Reinforced insulation is needed between the mains winding of a ring transformer and the 12 V windings laid over it. It must pass 4 kV and give at least 6 mm of creepage and clearance. The mains winding has a hole radius of 20.55 mm and a rim radius of 44.15 mm. From the mains exit, a lump of joints and leads runs 46 mm counter-clockwise round the rim, up to 47.6 mm in radius. A flat sleeve, 5.5 × 3.1 mm, holds both mains leads and must pass out through the insulation at the exit; its first 26 mm lie along the rim, and the part nearest the exit can be lifted during the work. Allow 0.8 mm of build in the hole and 0.4 mm at the rim. The winding runs near 100 °C. Output is 20,000 units a year.

A closed ring can only be covered by passing material through its hole, so I wind on polyester strip with a taping shuttle. The strip is 11 mm wide and 0.05 mm thick. A single pass that steps on by 11 / 6 = 1.83 mm a turn makes six layers, 0.3 mm, at the rim, and a pinhole in one layer is backed by five others. In the hole the laps crowd by 44.15 / 20.55, which makes about 0.65 mm.

The sleeve's exit is the one opening, and a plain hole there would leave only the film's thickness as creepage. So the sleeve comes out between laps. The pass begins under the lifted sleeve, goes round the ring and ends over the lump and the sleeve. There can be only one, since its last laps hold the sleeve down and a second could not begin under it. The lower laps reach in to 13.5 mm from the exit and the upper ones come back to 3.5 mm. They overlap by 10 mm, and any path from the mains joints to the outside must run that far between them, or 11 − 1.83 = 9.2 mm between one turn and the next. Toward their ends both thin out by a layer every 1.83 mm, so the overlap holds six or seven layers in all, not twelve: at most 0.35 mm at the rim and 0.35 × 44.15 / 20.55 = 0.75 mm in the hole.

CAD program (FreeCAD, mm):

```python
"""Barrier. Its first laps go under the mains sleeve and its last laps over it, so the sleeve comes out between them. Both are drawn at full thickness up to their ends, where the real laps thin out."""

import FreeCAD as App
import Part
from FreeCAD import Vector
from math import cos, degrees, radians, sin, tan

CORE_OD = 82
CORE_ID = 50
CORE_H = 32
CAP_WALL = 0.9
CAPPED = 1.55  # what the caps add to each wall of the core, with play and draft
EYE, RIM = CORE_ID / 2 - CAPPED, CORE_OD / 2 + CAPPED
PRIMARY = (2.9, 1.6)
BARRIER = (3.55, 1.9)  # six layers of film at the rim, for 4 kV
ARCH, CORNER = 1.25, 1.5  # wire and film arch over the outer corners: height and radius, for each mm of build
BARRIER_T = BARRIER[1] - PRIMARY[1]
MAINS_AT = 86.5  # the exit's angle from +x
MOUTH_S, LAP_S = 3.5, 13.5  # the barrier's last laps end and its first laps begin here: 10 mm of creepage
JOINT_L = 14
JOINT_S = 39
PAD_T = 0.3
ANCHOR_T = 0.06
SWELL_Z, SWELL_R = 11, 6  # the flat crest and the flanks of what is wound over leads and joints
SLEEVE_T = 3.1
PAD_R = RIM + PRIMARY[1]
MAINS_R = PAD_R + PAD_T + SLEEVE_T / 2
CREST_R = MAINS_R + SLEEVE_T / 2


def arc(length):
    return degrees(length / MAINS_R)


def section(hole, rim):
    """The ring's radial section at a build: crowned toward the hole, all corners round."""
    r0, h0 = EYE - hole, CORE_H / 2 + CAP_WALL + hole
    r1, h1 = RIM + rim, CORE_H / 2 + CAP_WALL + ARCH * rim
    points = [Vector(r0, 0, -h0), Vector(r1, 0, -h1), Vector(r1, 0, h1), Vector(r0, 0, h0)]
    inner, outer = CAP_WALL + hole, CAP_WALL + CORNER * rim
    corners = []
    for i, radius in enumerate((inner, outer, outer, inner)):
        p = points[i]
        u = (points[i - 1] - p).normalize()
        v = (points[(i + 1) % 4] - p).normalize()
        half = u.getAngle(v) / 2
        run = radius / tan(half)
        middle = p + (u + v).normalize() * (radius / sin(half) - radius)
        corners.append((p + u * run, middle, p + v * run))
    edges = []
    for i, corner in enumerate(corners):
        edges.append(Part.Arc(*corner).toShape())
        edges.append(Part.LineSegment(corner[2], corners[(i + 1) % 4][0]).toShape())
    return Part.Face(Part.Wire(edges))


def ring(build):
    """All that lies within a layer's outer face."""
    return section(*build).revolve(Vector(0, 0, 0), Vector(0, 0, 1), 360)


def swell(first, last, crest, film):
    # The room that a layer spans where it passes over leads and joints, grown by film
    # Taut turns run straight from the crest to the ring's shoulders; here the flanks are round
    spine_r = crest - SWELL_R - 1
    width = SWELL_R + 1 + film
    height = SWELL_Z + SWELL_R + film
    a, b = radians(MAINS_AT + arc(first)), radians(MAINS_AT + arc(last))

    def at(radius, angle, along=0):
        return Vector(
            radius * cos(angle) - along * sin(angle),
            radius * sin(angle) + along * cos(angle),
            -height,
        )

    r_in, r_out = spine_r - width, spine_r + width
    slot = Part.Wire([
        Part.Arc(at(r_out, a), at(r_out, (a + b) / 2), at(r_out, b)).toShape(),
        Part.Arc(at(r_out, b), at(spine_r, b, width), at(r_in, b)).toShape(),
        Part.Arc(at(r_in, b), at(r_in, (a + b) / 2), at(r_in, a)).toShape(),
        Part.Arc(at(r_in, a), at(spine_r, a, -width), at(r_out, a)).toShape(),
    ])
    solid = Part.Face(slot).extrude(Vector(0, 0, 2 * height))
    rims = [e for e in solid.Edges if abs(e.CenterOfMass.z) > height / 2]
    return solid.makeFillet(SWELL_R + film, rims)


def mains_swell(film, start=None):
    """Lies tight on the mains sleeve, the fuse and the joints; cut off square at start."""
    solid = swell(0, JOINT_S + JOINT_L / 2, CREST_R + ANCHOR_T, film)
    if start:
        keep = Part.makeBox(200, 100, 100, Vector(-100, 0, -50))
        keep.rotate(Vector(0, 0, 0), Vector(0, 0, 1), MAINS_AT + arc(start))
        solid = solid.common(keep)
    return solid


last_laps = mains_swell(BARRIER_T, MOUTH_S).cut(mains_swell(0))
# The first laps end halfway into the film of the last laps, so that the two overlap
first_laps = ring(BARRIER).cut(mains_swell(BARRIER_T / 2, LAP_S))
barrier = first_laps.fuse(last_laps).cut(ring(PRIMARY))

result = barrier
Part.show(result)
```
